This piece bridges the top of a pool robot between its two side cheeks. It surrounds the water outlet, anchors the cable and gives the lid latches their catch.

Datum: outlet axis at x 0, y 0; z from the pool floor; mm.
- Cheeks: tops at z 251, with screws from below at (±128, ±34).
- Outlet duct: 73 mm outside diameter, on the axis.
- Cable: 11 mm, upright at (64, 0). Its clamp reaches y ±32, from z 255 to 268.5, and pushes up with 200 N when the robot is hauled. The cable must come out sideways with its clamp.
- Latch hooks: two to each lid, x ±19 to ±29, catching under z 245 at y ±50 to ±56.
- Lids: their edges stand at y ±40.3 above z 254.
- Suction hood below: top at z 226.
- Outlet cover: stands at z 248, between x ±58.7, and comes off to free the cable. One screw from above at (-54, 8) holds it to a boss with its top at z 256.5; there the cover bulges to 24 mm diameter about (-57, 8). Round the cable it is cut away to 35.6 mm diameter about (64, 0).
- Strain relief on the cable: its 20 mm neck snaps sideways into a 2.5 mm wall with its top at z 276. Its flange above is 33 mm across, its skirt below 25 mm.
- Sun, chlorinated water.
- 20,000 a year.

The haul on the cable sizes this piece. With 200 N at x 64 and screws at x ±128, the far screws take 50 N, so the strip sees 50 × 187 = 9,350 N·mm at x 59. There the cable's slot leaves 8 mm of deck at each edge. I put a rib about 2.7 mm thick under each edge, down to z 228. With the deck that makes two sections 20 mm deep, at about 21 MPa.

It is moulded in ASA for the sun. On each side of the outlet a hollow wing with 2.5 mm walls slopes down to the end and stands on the cheek. Its bosses take the screws from below, so none show.

Under the right wing two short ribs meet the clamp's ears at z 268.6. A slot toward the outlet lets the cable and clamp slide out sideways. The deck runs out to y ±55 in the middle as the catch, with ramped edges for the latch hooks.

The model, in CadQuery:

```python
"""Top strip."""

import math
import cadquery as cq

DRAFT = 0.6
WALL = 3.0
SKIN = 2.5
PILOT = 3.0  # for thread-forming screws 3.9
BOSS = 8.0
STRIP_Y, STRIP_END, COVER_X = 40, 150, 59
STRIP_ROOF = [(COVER_X - 20, 277.5), (138, 265), (STRIP_END + 2, 253)]
STRIP_DECK_Z, CATCH_X, CATCH_Y = 245, 27, 55
STRIP_SCREW_X, STRIP_SCREW_Y = 128, 34
GRILLE_R = 33
COVER_SCREW, COVER_SEAT_Z = (-54, 8), 259
CABLE_X = 64
RELIEF_Z = 276
CLAMP_Y = 32
CLAMP_Z = 255
CLAMP_HEIGHT = 13.5
CHEEK_X = 167.5
CHEEK_TOP = 251
RIDGE_Z = 226
SLOPE = math.tan(math.radians(DRAFT))
CHEEK_SEAT_DROP = (CHEEK_X - WALL - STRIP_SCREW_X) * SLOPE  # what the draft takes off the cheek under the strip's screws


def mirrored(half):
    """A whole outline from the corners of its right half."""
    return half + [(-x, y) for x, y in reversed(half)]


def pad(x0, x1, y0, y1, start, end):
    """A rectangle extruded from start to end; it narrows on the way by the draft."""
    by = abs(end - start) * SLOPE
    return (
        cq.Workplane("XY", origin=((x0 + x1) / 2, (y0 + y1) / 2, start))
        .rect(x1 - x0, y1 - y0)
        .workplane(offset=end - start)
        .rect(x1 - x0 - 2 * by, y1 - y0 - 2 * by)
        .loft(ruled=True)
    )


def turned(profile, at=(0, 0)):
    """A (radius, height) profile revolved about a vertical axis through a point."""
    return cq.Workplane("XZ", origin=(*at, 0)).polyline(profile).close().revolve(360, (0, 0), (0, 1))


def post(d, start, end, at=(0, 0), draft=DRAFT):
    """A round boss or core pin of diameter d at its start."""
    r = d / 2 - abs(end - start) * math.tan(math.radians(draft))
    return turned([(0, start), (d / 2, start), (r, end), (0, end)], at)


def hole(d, mouth, floor, at=(0, 0), lead=0.4, draft=0):
    """A hole with a lead-in at its mouth."""
    r, way = d / 2 - abs(floor - mouth) * math.tan(math.radians(draft)), math.copysign(lead, floor - mouth)
    return turned([(0, mouth), (d / 2 + lead, mouth), (d / 2, mouth + way), (r, floor), (0, floor)], at)


def pilot(mouth, floor, at=(0, 0)):
    """The cored hole for a thread-forming screw."""
    return hole(PILOT + 0.1, mouth, floor, at, 0.3, 0.55)


def strip_wings(depth):
    """Both wings of the top strip, so far under the surface. One has a tab for the cable, the other a notch for the cover's screw."""
    (sx, sy), low = COVER_SCREW, STRIP_DECK_Z - (depth > 0)
    length, width, radius = STRIP_END - COVER_X - 2 * depth, 2 * (STRIP_Y - depth), 3 - depth
    by = (290 - low) * SLOPE
    foot = cq.Sketch().rect(length, width).vertices().fillet(radius)
    head = cq.Sketch().rect(length - 2 * by, width - 2 * by).vertices().fillet(max(radius - by, 0.3))
    roof = cq.Workplane("XZ").polyline(mirrored([(STRIP_END + 2, 200), *STRIP_ROOF[::-1]])).close()
    if depth:
        roof = roof.offset2D(-depth)
    return (
        cq.Workplane("XY", origin=((COVER_X + STRIP_END) / 2, 0, low))
        .placeSketch(foot, head.moved(cq.Location(cq.Vector(0, 0, 290 - low))))
        .loft(ruled=True)
        .mirror("YZ", union=True)
        .cut(post(2 * (12.3 + depth), low, 290, at=(sx - 3, sy), draft=-DRAFT))
        .intersect(roof.extrude(50, both=True))
        .union(post(2 * (17.5 - depth), low, RELIEF_Z - depth, at=(CABLE_X, 0)))
    )


def strip_clearance():
    """The wings' ends stand on the cheeks."""
    return (
        cq.Workplane("XY", origin=(STRIP_SCREW_X - 8, 0, 200))
        .box(208 - STRIP_SCREW_X, 2 * (STRIP_Y + 60), CHEEK_TOP - 200, centered=(False, True, False))
        .mirror("YZ", union=True)
    )


def cable_slot():
    """With the outlet cover off, the lead slides out sideways with its clamp."""
    under, lintel = RELIEF_Z - SKIN, CLAMP_Z + CLAMP_HEIGHT + 0.1
    passage = (
        cq.Workplane("XY", origin=(0, 0, STRIP_DECK_Z))
        .moveTo((30 + CABLE_X - 2) / 2, 0)
        .rect(CABLE_X - 32, 36.6)
        .workplane(offset=lintel - STRIP_DECK_Z)
        .moveTo((30 + CABLE_X - 2.3) / 2, 0)
        .rect(CABLE_X - 32.3, 36)
        .loft(ruled=True)
    )
    return (
        pad(COVER_X - 0.6, CABLE_X, -CLAMP_Y - 0.7, CLAMP_Y + 0.7, STRIP_DECK_Z, lintel),
        passage,
        pad(30, CABLE_X - 3, -13, 13, lintel, under),
        cq.Workplane("XY", origin=(30, 0, under)).box(CABLE_X - 30, 19, RELIEF_Z + 1 - under, centered=(False, True, False)),
    )


screws = [(sx * STRIP_SCREW_X, sy * STRIP_SCREW_Y) for sx in (-1, 1) for sy in (-1, 1)]
edge, seat = STRIP_Y + 0.6, CHEEK_TOP - CHEEK_SEAT_DROP
deck = [(72, edge), (COVER_X, edge), (CATCH_X + 3, CATCH_Y - 3), (CATCH_X, CATCH_Y)]

# ramps for the latches
ramps = (
    cq.Workplane("YZ")
    .polyline([(CATCH_Y + 1, STRIP_DECK_Z), (CATCH_Y + 1, STRIP_DECK_Z + 4), (CATCH_Y - 3, STRIP_DECK_Z + 4)])
    .close()
    .extrude(40, both=True)
    .mirror("XZ", union=True)
)

# ribs
ribs = (
    cq.Workplane("XY", origin=(0, STRIP_Y - 0.95, STRIP_DECK_Z))
    .rect(184, 2.9)
    .workplane(offset=RIDGE_Z + 2 - STRIP_DECK_Z)
    .rect(132, 2.5)
    .loft(ruled=True)
    .mirror("XZ", union=True)
)

# take the cable's pull from its clamp
stops = pad(
    CABLE_X + 1.2, CABLE_X + 3, 17, STRIP_Y - 1.5, RELIEF_Z - 3.5, CLAMP_Z + CLAMP_HEIGHT + 0.1
).mirror("XZ", union=True)

strip = (
    cq.Workplane("XY", origin=(0, 0, STRIP_DECK_Z))
    .polyline(mirrored([(x, -y) for x, y in deck[::-1]] + deck))
    .close()
    .extrude(WALL)
    .cut(ramps)
    .union(strip_wings(0))
    .cut(strip_wings(SKIN))
    .cut(strip_clearance())
    .union(ribs)
)
for at in screws:
    strip = strip.union(post(BOSS, 264.5, seat, at=at))
strip = strip.union(stops).union(post(BOSS, STRIP_DECK_Z + 1, COVER_SEAT_Z - SKIN, at=COVER_SCREW))

for at in screws:
    strip = strip.cut(pilot(seat, 263.4, at=at))
strip = (
    strip.cut(pilot(COVER_SEAT_Z - SKIN, STRIP_DECK_Z, at=COVER_SCREW))
    .cut(hole(2 * GRILLE_R + 8, STRIP_DECK_Z + WALL, STRIP_DECK_Z))
    .cut(hole(20, RELIEF_Z, RELIEF_Z - SKIN, at=(CABLE_X, 0)))
)
for opening in cable_slot():
    strip = strip.cut(opening)

result = strip
```
